A vehicle's steel deck carries a parts rack at each end, and each rack needs a base that also offers a flat area beside it for a hand-held control unit. From the base's centre, x runs along the vehicle and y across it. The deck has M5 threads at x = ±150, y = ±270. Three upright rack plates, 12 mm thick and 405 mm long, stand at y = 70, 205 and 340, with M6 threads in their lower edges at x = ±120. The rack must be built up on the bench and lifted on as a whole. Other equipment begins 215 mm away toward the vehicle's middle and 233 mm away toward its end, and the deck ends at y = ±375. Rack and parts weigh about 16 kg. One design serves both ends, 60 a year.

The rack's screws must come from below, yet the base has to lie flat on the deck. The six M6 holes are therefore countersunk from the underside, and the four M5 holes from the top, so that a control unit can rest over them.

Countersinks set the thickness. An M6 head sinks 3.4 mm, and an 8 mm plate keeps 4.6 mm of metal above it. The M5 holes at y = 270 fall between two rack plates, where a driver reaches them with the rack already in place.

At 420 x 700 mm the plate supports the full length of the rack and stays clear of the equipment at both ends. The holes are symmetrical along x, so the same piece fits either end of the vehicle.

It is laser cut from 6061-T6, countersunk from both sides and coated black. Corners are rounded to 12 mm, and the edges are broken by 0.3 mm for the hands that load parts.

CAD program (build123d, mm):

```python
"""Deck plate."""

import math
from functools import cache
from build123d import *

CLEAR = {2.5: 2.9, 3: 3.4, 4: 4.5, 5: 5.5, 6: 6.6, 8: 9, 10: 11, 12: 13.5, 16: 17.5}
SUNK_HEAD = 2.24  # ISO 10642, times the thread
EDGE_BREAK = 0.3  # on the cut edges that a hand meets, of pieces too large or heavy to tumble
CUT = Mode.SUBTRACT
STANDING = (Align.CENTER, Align.CENTER, Align.MIN)
CENTRE = ((0, 0),)


def grid(dx, dy, centre=(0, 0)):
    return [(centre[0] + sx * dx / 2, centre[1] + sy * dy / 2) for sx in (-1, 1) for sy in (-1, 1)]


def both_sides(points):
    return [(side * x, y) for x, y in points for side in (-1, 1)]


def rounds(d, z0, z1, at=CENTRE, plane=Plane.XY, mode=Mode.ADD):
    """Round bosses between two heights over a plane."""
    with Locations(*[plane.location * Pos(x, y, min(z0, z1)) for x, y in at]):
        Cylinder(d / 2, abs(z1 - z0), align=STANDING, mode=mode)


def cones(d0, d1, z0, z1, at=CENTRE, plane=Plane.XY, mode=Mode.ADD):
    (low, d_low), (high, d_high) = sorted([(z0, d0), (z1, d1)])
    with Locations(*[plane.location * Pos(x, y, low) for x, y in at]):
        Cone(d_low / 2, d_high / 2, high - low, align=STANDING, mode=mode)


def holes(d, z0, z1, at=CENTRE, plane=Plane.XY):
    rounds(d, z0, z1, at, plane, CUT)


def break_edges(plate):
    """Both faces of a flat piece, round its outline and the openings cut so far."""
    faces = plate.faces().sort_by(Axis.Z)
    chamfer(faces[0].edges() + faces[-1].edges(), EDGE_BREAK)


def countersunk(thread, z0, z1, at=CENTRE):
    holes(CLEAR[thread], z0, z1, at)
    cones(SUNK_HEAD * thread, CLEAR[thread], z0, z0 + math.copysign((SUNK_HEAD * thread - CLEAR[thread]) / 2, z1 - z0), at, mode=CUT)


def slab(sketch, z0, z1, plane=Plane.XY, draft=0, mode=Mode.ADD):
    """Extrudes a sketch from z0 to z1 over a plane; with draft it narrows toward z1."""
    face = (plane.offset(z0).location * sketch).faces()
    extrude(face, amount=abs(z1 - z0), dir=plane.z_dir * math.copysign(1, z1 - z0), taper=draft, mode=mode)


def oblong(w, h, r=0, centre=(0, 0)):
    with BuildSketch() as outline:
        with Locations(centre):
            RectangleRounded(w, h, r) if r else Rectangle(w, h)
    return outline.sketch


DECK_PLATE = (420, 700)
DECK_PLATE_T = 8
DECK_PLATE_SCREWS = grid(300, 540, (0, 0))
RACK_ROWS = (70, 205, 340)
RACK_FEET = both_sides([(120, 0)])


@cache
def make_deck_plate():
    with BuildPart() as plate:
        slab(oblong(*DECK_PLATE, 12), 0, DECK_PLATE_T)
        break_edges(plate)
        countersunk(5, DECK_PLATE_T, 0, DECK_PLATE_SCREWS)
        countersunk(6, 0, DECK_PLATE_T, [(x, y) for x, _ in RACK_FEET for y in RACK_ROWS])
    return plate.part


result = make_deck_plate()
```
